A drone's plastic canopy has to be held down on its foam gasket near each of its six arms. Design the piece that takes the canopy's screw there.

It stands on a flat plate, on an M4 button-head screw (head 7.6 mm) driven from above. Take that screw's axis at the plate as datum. The canopy's inner face is 12.6 mm away at plate level and leans in over the screw by 27.8° from upright. An M3 screw comes through it, square to that face, 16.4 mm above the plate. On three arms it sits 9.5 mm to the right of the datum, on the other three 9.5 mm to the left. I want one piece for all six places. The canopy comes off for service, so the thread must last. Keep within 20 mm to either side; over that length the canopy's roof comes down to 19.7 mm above the plate. The gasket lies on the plate along the canopy's edge, and its near side is 6.2 mm from the datum. 900 a year.

A thread that is used at every service should be in metal, and the leaning face is the same along the whole piece. So I saw it from a bevelled strip of 6063-T6 aluminium, 28 mm long, 11 mm wide and 19.5 mm high. The bevel starts 13.5 mm up and lies flat against the canopy's inner face.

A slot 10 mm wide, cut down to a 4 mm floor, lets the M4 head and its key in from above. It leaves two uprights, each 9 mm thick. Each has an M3 thread near its middle, 9.5 mm from the datum and square to the bevel. Only one is used in any place, but the second makes the piece fit both hands.

The model, in CadQuery:

```python
"""Rim lug. Stands on the upper plate and takes a screw through the rear side of a shoulder, the canopy's bulge over an arm. The screw holds the rim down on its gasket. It fits either hand."""

import math
import cadquery as cq

FOLD_R = 205
CLEAR = {3: 3.4, 4: 4.5, 5: 5.5}
PLATE = 3
LOWER_Z = 422  # underside of the lower plate
FRAME_H = 50  # between the plates
FLOOR_Z = LOWER_Z + PLATE
UPPER_Z = FLOOR_Z + FRAME_H
SEAM_Z = UPPER_Z + PLATE
WALL = 2
SHOULDER_ROOT, SHOULDER_TIP = (135, 40), (220, 30)  # radius, half width
SHOULDER_LEAN = 28
GASKET_T = 5
CANOPY_Z = SEAM_Z + 0.65 * GASKET_T  # the rim squeezes the foam by 35%
RIM_LUG, RIM_SLOT, RIM_SCREW = (28, 5.5, 19.5), (10, 4), (9.5, 16.4)  # length, half width, height; width, floor; place, height
BLOCK_SCREWS = [(x, y) for x in (-51, -21) for y in (-21, 21)]


def tan(degrees):
    return math.tan(math.radians(degrees))


def sec(degrees):
    return 1 / math.cos(math.radians(degrees))


SHOULDER_TAPER = math.degrees(math.atan2(SHOULDER_ROOT[1] - SHOULDER_TIP[1], SHOULDER_TIP[0] - SHOULDER_ROOT[0]))


def shoulder_inside(z):
    """How far a shoulder's wall lies from a rim lug's screw, z above the upper plate."""
    x, y = BLOCK_SCREWS[-1]
    rim = SHOULDER_TIP[1] + (SHOULDER_TIP[0] - FOLD_R - x) * tan(SHOULDER_TAPER) - y
    return (rim - WALL * sec(SHOULDER_LEAN) - (SEAM_Z + z - CANOPY_Z) * tan(SHOULDER_LEAN)) / sec(SHOULDER_TAPER)


def rim_screw(s):
    """On the slanted face of a rim lug, looking out."""
    x, z = RIM_SCREW
    return cq.Plane(
        origin=(s * x, shoulder_inside(z), z),
        xDir=(1, 0, 0),
        normal=(0, 1, shoulder_inside(0) - shoulder_inside(1)),
    )


LUG_KNEE = (shoulder_inside(0) - RIM_LUG[1]) / (shoulder_inside(0) - shoulder_inside(1))
LUG_SECTION = [(-RIM_LUG[1], 0), (RIM_LUG[1], 0), (RIM_LUG[1], LUG_KNEE), (shoulder_inside(RIM_LUG[2]), RIM_LUG[2]), (-RIM_LUG[1], RIM_LUG[2])]

lug = (
    cq.Workplane("YZ")
    .polyline(LUG_SECTION)
    .close()
    .extrude(RIM_LUG[0] / 2, both=True)
    .cut(
        cq.Workplane("XY", origin=(0, 0, RIM_SLOT[1]))
        .box(RIM_SLOT[0], RIM_LUG[0], RIM_LUG[2], centered=(True, True, False))
    )
    .cut(cq.Workplane("XY").circle(CLEAR[4] / 2).extrude(RIM_LUG[2]))
)
for s in (1, -1):
    lug = lug.cut(cq.Workplane(rim_screw(s)).circle(3 / 2).extrude(-13))

result = lug
```
